We need the top of a mobile lift table: the surface that takes the goods and ties together the running gear beneath it.

- Load: 3,430 N over any 800 x 450 mm of the surface. One and a half times that must leave no dent or bend.
- Lengths are from the rear edge. Hinges hold the deck at 855 mm. Two rollers support it at 158 mm when lowered, moving to 410 mm when fully raised.
- The rollers run in two tracks, 45 mm high, fixed under the surface between 178 and 213 mm from the centre line. The tracks start at the rear end and need support there too.
- Cross ribs lie under the surface at 450 to 490 mm and 880 to 900 mm.
- The edges should hide the tracks and be safe to brush against.
- The handle stands 43 mm behind the rear edge. The base is 520 mm wide, and the deck should not be wider.
- Weight: 14 kg at most.
- Indoor use, 2,000 a year.

Folding the edges down gives a thin sheet the depth it needs, so the deck is a tray, 910 x 500 x 53 mm, in 2.5 mm S235. It weighs about 12 kg.

The largest open panel is 390 x 495 mm, between the ribs and the side flanges. The load is 0.0095 N/mm², so its stress is about 0.4 x 0.0095 x 390² / 2.5² = 93 MPa.

Fully raised, up to 410 mm of load hangs behind the rollers: 1,760 N x 205 mm = 360 Nm. The tray's section alone takes that at about 85 MPa. Both stresses stay below yield at 1.5 times the load.

The 53 mm flanges reach 5.5 mm below the tracks and hide them. The rear flange also gives the tracks an end wall to be welded to.

The blank is laser-cut with corner reliefs, which needs no press tool at 2,000 a year. The ends are folded first, then the long sides lap them with a 0.5 mm gap. Bends have an inside radius of one thickness. The bends are safe to brush against. Cut edges left square would be sharp along the foot of the flanges and at the four corners, so all edges of the blank are rounded to 0.5 mm, on both faces, before it is folded. The corners of the flanges are cut to the same radius. The model shows the rounding on the flanges; the ends of the bends, in the corner reliefs, get it too. The finished weldment is powder coated.

The model, in OpenSCAD:

```openscad
// Deck. A tray lying on its top face; the long sides lap the ends.
// x = 0 is at mid-length; the rear edge is at x = -455.

$fn = 96;

SHEET = 2.5;
DECK_L = 910;
DECK_W = 500;
DECK_H = 53;
CORNER_GAP = 0.5;
EDGE = 0.5;  // radius of the cut edges

bend = 2 * SHEET;

module rounded_rectangle(w, h, r) {
    offset(r = r) square([w - 2 * r, h - 2 * r], center = true);
}

// Upright plate along x, standing on z = 0, with all its edges rounded.
module rounded_plate(length, height) {
    translate([0, 0, height / 2])
        intersection() {
            linear_extrude(height, center = true)
                rounded_rectangle(length, SHEET, EDGE);
            rotate([90, 0, 0])
                linear_extrude(SHEET, center = true)
                    rounded_rectangle(length, height, EDGE);
            rotate([90, 0, 90])
                linear_extrude(length, center = true)
                    rounded_rectangle(SHEET, height, EDGE);
        }
}

// Folded channel along x, with its back on z = 0 and its flanges up.
module channel(web, flange, t, length) {
    rotate([90, 0, 90])
        linear_extrude(length)
            difference() {
                translate([0, flange]) rounded_rectangle(web, 2 * flange, 2 * t);
                translate([0, flange]) rounded_rectangle(web - 2 * t, 2 * (flange - t), t);
                translate([-web, flange]) square([2 * web, 2 * flange]);
            }
}

union() {
    // Top and bends, with low flanges that merge into the plates.
    // The ends of the bends are drawn square, but rounded with the blank.
    translate([bend - DECK_L / 2, 0, 0])
        channel(DECK_W, 2 * bend, SHEET, DECK_L - 2 * bend);

    rotate([0, 0, 90])
        translate([bend - DECK_W / 2, 0, 0])
            channel(DECK_L, 2 * bend, SHEET, DECK_W - 2 * bend);

    // Flanges
    for (y = [-1, 1] * (DECK_W - SHEET) / 2)
        translate([0, y, bend])
            rounded_plate(DECK_L, DECK_H - bend);

    for (x = [-1, 1] * (DECK_L - SHEET) / 2)
        translate([x, 0, bend])
            rotate([0, 0, 90])
                rounded_plate(DECK_W - 2 * (SHEET + CORNER_GAP), DECK_H - bend);
}
```
